At the head of a catapult's rail, spring buffers stop the carriage. One bracket on each flank of the rail holds a pair of them.

Measure from the rail's flank and its mid-height.
- Two sliding rods, 7.94 mm, run parallel to the rail, 18.5 mm out and 21 mm above and below mid-height. An 18 mm coil spring on each bears on the bracket's rear face.
- A polyurethane tube, 18 mm across with a 7.7 mm bore and 70 mm long, lies between them at mid-height and must stay in place.
- Ahead of the place where the bracket guides them, 18 mm washers on the rods move with them.
- Load: up to 4.5 kN forward per bracket at every launch.
- Flank: 75 mm high, 3 mm of aluminium backed by a 7.3 mm sleeve.
- The next fitting starts 43 mm ahead of the rear face.
- Used outdoors; 600 a year.

An angle suits this: a plate across the rods and a web along the rail. The plate is 9 mm thick, which also gives the rods their guide length. With 4.5 kN acting 12.5 mm from the web's face, its root bends at 4,500 × 12.5 / (71 × 9² / 6) = 59 MPa. The thinner web carries this bend on to its screws, and is the weaker. The load acts 15.5 mm from the middle of its thickness, and the two rear screw holes leave 60 mm of its height. That gives 4,500 × 15.5 / (60 × 6² / 6) = 194 MPa, and the thrust along it adds 4,500 / (60 × 6) = 12.5 MPa. 7075 yields at about 500 MPa.

The web is 6 mm thick and 42 mm long. It leaves 3.5 mm beside the moving washers, enough for low screw heads. Five M5 screws hold it, but their holes have play, so a reamed hole takes an 8 mm dowel into rail and sleeve. The dowel carries the blow at 4,500 / (8 × 6) = 94 MPa on the web.

A third hole in the plate, between the two 8 mm guides, is reamed for a pin that carries the polyurethane tube.

Everything is symmetric about mid-height, so one piece turned over serves both flanks. It is milled from 7075, with 14 mm outer corners.

The part in CadQuery (millimetres):

```python
"""Buffer bracket, as it sits on the rail's right flank.

x runs out from the rail's middle and z up from its underside, so the flank is at x = 37.5 and mid-height at z = 37.5.
y runs forward from the rail's rear end; the bracket's rear face is at y = 2178.
"""

import cadquery as cq

RAIL_SIDE = 75
HALF = RAIL_SIDE / 2
DOWEL_GRIP = 0.02
BUFFER_X = 56
BUFFER_ZS = (16.5, 58.5)
BUFFER_OUT = 71
BUFFER_EDGE = 2
BRACKET_Y = (2178, 2220)
BRACKET_T = 9
BRACKET_WEB = 6
BRACKET_SCREWS = [(2213, 18), (2213, HALF), (2213, 57), (2194, 31), (2194, 44)]
SHEAR_PIN = (2203, HALF)
DOWEL_D = 8
ROD_GUIDE_D = 8


def buffer_angle(x0, y0, y1, plate, base):
    """An angle on the rail's flank: a D-shaped plate from y0, and a base along the rail to y1."""
    corner = cq.Workplane("XY", origin=(x0, y0, BUFFER_EDGE))
    height = RAIL_SIDE - 2 * BUFFER_EDGE
    return (
        corner.box(BUFFER_OUT - x0, plate, height, centered=False)
        .edges("|Y and >X")
        .fillet(14)
        .union(corner.box(base, y1 - y0, height, centered=False))
    )


rear = cq.Workplane("XZ", origin=(0, BRACKET_Y[0], 0))
flank = cq.Workplane("YZ", origin=(HALF, 0, 0))

bracket = (
    buffer_angle(HALF, *BRACKET_Y, BRACKET_T, BRACKET_WEB)
    .copyWorkplane(rear)
    .pushPoints([(BUFFER_X, z) for z in BUFFER_ZS])
    .circle(ROD_GUIDE_D / 2)
    .cutBlind(-BRACKET_T)
    .copyWorkplane(rear)
    .pushPoints([(BUFFER_X, HALF)])
    .circle((DOWEL_D - DOWEL_GRIP) / 2)
    .cutBlind(-BRACKET_T)
    .copyWorkplane(flank)
    .pushPoints(BRACKET_SCREWS)
    .circle(5.5 / 2)
    .cutBlind(BRACKET_WEB)
    .copyWorkplane(flank)
    .pushPoints([SHEAR_PIN])
    .circle((DOWEL_D - DOWEL_GRIP) / 2)
    .cutBlind(BRACKET_WEB)
)

result = bracket
```
